A standing exhibition robot needs two identical posts, 200 a year, to carry its pelvis plate 980 mm above its base plate. Heights here count from the base plate's top. A 6 mm flange, bored to suit the post, sits at each end. The leg's shells leave a clear room 50 mm across round the post, and their M3 screws enter it from behind at 149, 187, 438, 508, 769 and 946 mm, and from the front at 946 mm. Power leads run down inside and leave to the rear through a bush for a 16 mm hole, centred at 25 mm. Each post takes half of a visitor's push, 37.5 N at 1,473 mm, and about 100 N of weight; its top should then move less than 5 mm. It is used indoors.

Leads inside and screws from outside call for a tube. I take 32 x 3 in mild steel, which leaves 9 mm all round in the ankle and welds to its flanges. Under the push the top moves 3.4 mm. Aluminium of the same size would move 10, so it is out.

The weakest place is the cable port, where a 16 mm hole opens the rear wall. The moment there is 37.5 N × 1.448 m = 54 N m, and the section modulus left is about 1,020 mm³, so the stress is 53 MPa against a yield of 235.

The tube is sawn to 978 mm, 1 mm short of each plate, so the flanges and not the tube's ends bear on them. The 3 mm wall gives an M3 thread six turns, enough for light shells without nuts. All holes are drilled and tapped in one jig, which keeps them in line. Powder coat follows the welding.

The part in FreeCAD (millimetres):

```python
"""Leg tube. Its z = 0 lies 53 mm above the base plate's top, and +y is the rear."""

import FreeCAD as App
import Part
from FreeCAD import Vector

SOLE = 80  # top of the base
FOOT_H = 17
PLATE_T = 10
PLATE_TOP = FOOT_H + PLATE_T
TUBE_D, TUBE_WALL = 32, 3
PELVIS_PLATE_Z = 927
TUBE_FROM, TUBE_TO = PLATE_TOP + 1 - SOLE, PELVIS_PLATE_Z - 1
FOOT_SADDLES = (96,)
SHIN_SADDLES = (134, 385)
THIGH_SADDLES = (455, 716)
PELVIS_SCREW_Z = 893
TUBE_PORT, TUBE_PORT_Z, PORT_DEEP = 16, -28, 7
Y = Vector(0, 1, 0)


def bore(at, way, d, depth):
    return Part.makeCylinder(d / 2, depth, Vector(*at), way)


def leg_tube_holes():
    return [bore((0, TUBE_D / 2, TUBE_PORT_Z), -Y, TUBE_PORT, PORT_DEEP), bore((0, -TUBE_D / 2, PELVIS_SCREW_Z), Y, 3, 4),
            *(bore((0, TUBE_D / 2, z), -Y, 3, 4) for z in (*FOOT_SADDLES, *SHIN_SADDLES, *THIGH_SADDLES, PELVIS_SCREW_Z))]


def make_leg_tube():
    base = Vector(0, 0, TUBE_FROM)
    length = TUBE_TO - TUBE_FROM
    tube = Part.makeCylinder(TUBE_D / 2, length, base)
    tube = tube.cut(Part.makeCylinder(TUBE_D / 2 - TUBE_WALL, length, base))
    for hole in leg_tube_holes():
        tube = tube.cut(hole)
    return tube


result = make_leg_tube()
Part.show(result)
```
